A drone's arm is a moulded PA6-GF30 beam with a wire channel open along its underside. We need the piece that closes the channel and makes the beam stiff in bending and twist.

Measure x outward from the frame's centre and z from its top plate, in mm. The underside is a plane through (128, −26.75) and (372, 13.1). The channel is 5.6 wide at that face and runs from x = 137 into the pod, whose own cover closes it from x = 374.7 on. Under the two side arms a leg bracket reaches out to x = 135.5, with its top at z = −29. The spine round it is 9.4 wide with 1.9 walls, and at its most stressed section, x = 165, it is 15.5 deep. The wires lie 2.2 or more above the underside.

The motor lifts with 21 N at x = 400. The joint is never opened again, and the wires are drawn through after it is made. Outdoor use. We build 12,000 a year.

Since the joint is permanent and the arm is PA6-GF30, I mould the cover in the same material and weld it ultrasonically. That leaves no screws in a 9.4 mm spine.

Two tongues enter the channel. Each is 0.2 mm too wide for it over a depth of 1.2 mm, behind a 0.8 mm lead-in. They melt into the walls until the flanges lie on the arm. The tongues end 2.0 mm up, below the wires.

The cover is also the beam's lower chord, so it hangs down as a keel, 4.5 mm deep, with 1.9 mm of material at its bottom. Thrust gives 21 N × 235 mm = 4.9 N m at x = 165. Over about 420 mm³ for spine and keel together, that is 12 MPa. A trough cores the keel; along it the wall runs from 1.9 mm at the bottom to 2.9 mm at the root of the flanges. At the inner end the keel rises to 2 mm over the first 4 mm of length, and so clears the leg bracket by 1 mm.

The strip runs on to x = 374.4 and leaves a gap of 0.3 mm, so that the pod's cover goes on freely. If it ended at x = 371.6, before the underside bends, 3.1 mm of the channel would stay open to rain. From x = 372 the underside is the pod's, 1.3° flatter, and the strip's flanges bend with it.

The part in CadQuery (millimetres):

```python
"""Spine cover. Closes the spine into a box: the arm then gives 1 mm for 4 N at the motor, and 1 rad for 45 N m of twist.
Its two tongues melt into the channel's walls, until its flanges lie on the arm."""

import math
import cadquery as cq

PLATE_T, PLATE_GAP = 2, 25
DECK = -PLATE_T - PLATE_GAP
MOTOR_R, LEAN, MOTOR_MID, MOUNT_Z = 400, 8, 18, 31.5
MOUNT_X = MOTOR_R + MOTOR_MID * math.sin(math.radians(LEAN))
ROOT_HEEL = 128
RELIEF = 0.25  # from the frame's bottom plate up to the arm's underside
ROOT_BOTTOM = DECK + RELIEF
BELLY_X = 372  # the underside is one plane from the heel to here, where it meets the pod's
SPINE_HALF = 4.7
CHANNEL_HALF = 2.8
CHANNEL_START = 137
MOUNT_T = 2.5
POD_DEPTH = 11.5
POD_BOTTOM = -MOUNT_T - POD_DEPTH
KEEL, KEEL_HALF, KEEL_FLANGE, KEEL_WALL = 4.5, 2.6, 1, 1.9  # the spine's cover is a trough, the arm's lower chord
WELD_DEPTH, WELD_SHEAR, WELD_LEAD, TONGUE_T = 1.2, 0.2, 0.8, 1.2  # shear joint: each tongue is so much too wide for the channel, behind a lead-in


def pod_plane(x, height):
    """The height at x of a plane square to the motor's axis."""
    return MOUNT_Z + height / math.cos(math.radians(LEAN)) + (x - MOUNT_X) * math.tan(math.radians(LEAN))


def belly(x):
    """The height of the arm's underside."""
    if x >= BELLY_X:
        return pod_plane(x, POD_BOTTOM)
    return ROOT_BOTTOM + (pod_plane(BELLY_X, POD_BOTTOM) - ROOT_BOTTOM) * max(x - ROOT_HEEL, 0) / (BELLY_X - ROOT_HEEL)


STRIP_START, STRIP_END = CHANNEL_START - 2, BELLY_X + 2.4  # past the bend in the underside, to 0.3 short of the pod's cover


def under_spine(x, side):
    """A section from its half on the +y side, with heights from the arm's underside."""
    points = [(-y, z) for y, z in side] + side[::-1]
    return cq.Wire.makePolygon([cq.Vector(x, y, belly(x) + z) for y, z in points], close=True)


def loft(sections, ruled=False):
    return cq.Workplane(obj=cq.Solid.makeLoft(sections, ruled))


keel = lambda depth: [(SPINE_HALF, 0), (SPINE_HALF, -KEEL_FLANGE), (KEEL_HALF, -depth)]
top, bead = WELD_DEPTH + WELD_LEAD, CHANNEL_HALF + WELD_SHEAR
tongue = [(CHANNEL_HALF - 0.2, top), (CHANNEL_HALF - 0.1, WELD_DEPTH + 0.3), (bead, WELD_DEPTH), (bead, -0.5)]
trough = [(CHANNEL_HALF - TONGUE_T + 0.1, top + 1), (1.1, KEEL_WALL - KEEL)]
strip = (
    loft([under_spine(x, keel(depth)) for x, depth in ((STRIP_START, 2), (CHANNEL_START + 2, KEEL), (BELLY_X, KEEL), (STRIP_END, KEEL))], ruled=True)
    .union(loft([under_spine(x, tongue) for x in (CHANNEL_START + 0.3, STRIP_END - 0.5)]))
    .cut(loft([under_spine(x, trough) for x in (CHANNEL_START + 2.3, STRIP_END - 2.3)]))
)

result = strip
```
